- Guides one side of a robot vacuum's sprung bumper, holds it up and stops it going forward
- Datum: underside of a fixed ledge, measured downward, mm
- A bumper tongue 2.5 thick slides under the ledge; its slot is 5.7 wide and 10.1 long
- The bumper must slide 5.1 along the slot and swivel by 1.3°
- The ledge has a boss for a 2.2 mm screw from below, head 4.2 across, on the bush's axis
- At rest a spring pulls the slot's end against the bush with 0.5 N; every bump makes it slide
- Household dust, no lubricant
- 100,000 a year

A bare screw would clamp the tongue and its thread would chew the slot. This bush takes the clamping itself and gives the tongue a smooth post. Acetal slides dry on other plastics, and at this size it moulds quickly.

The body is 5 mm across, which leaves 0.7 mm in the slot for the swivel. It is 2.85 mm high against a 2.5 mm tongue. The screw pulls it tight to the ledge, and the tongue keeps 0.35 mm of play.

The flange is 9 mm across and 1.2 mm thick. It overlaps the slot by about 1.6 mm on each side, so the tongue can't drop off. The bore is 2.5 mm for the 2.2 mm screw, and the top edge has a 0.3 mm chamfer.

The model, in build123d:

```python
"""Guide bush. z runs up from the flange's upper face, and the ledge's underside is at z = 2.85.

EDGE_Z and TONGUE_TOP (the tongue's faces) and LEDGE_Z are heights above the floor.
"""

from build123d import *

CLEAR_S = 2.5
EDGE_Z = 15.5
GUIDE_D = 5
TONGUE_TOP = EDGE_Z + 2.5
LEDGE_Z = TONGUE_TOP + 0.2


def turned(profile):
    """The solid of revolution about z of an outline of (radius, z)."""
    return Solid.revolve(Face(Wire.make_polygon([(r, 0, z) for r, z in profile])), 360, Axis.Z)


high = LEDGE_Z - EDGE_Z + 0.15
with BuildPart() as bush:
    add(turned([(CLEAR_S / 2, -1.2), (4.5, -1.2), (4.5, 0), (GUIDE_D / 2, 0), (GUIDE_D / 2, high - 0.3), (GUIDE_D / 2 - 0.3, high), (CLEAR_S / 2, high)]))

result = bush.part
```
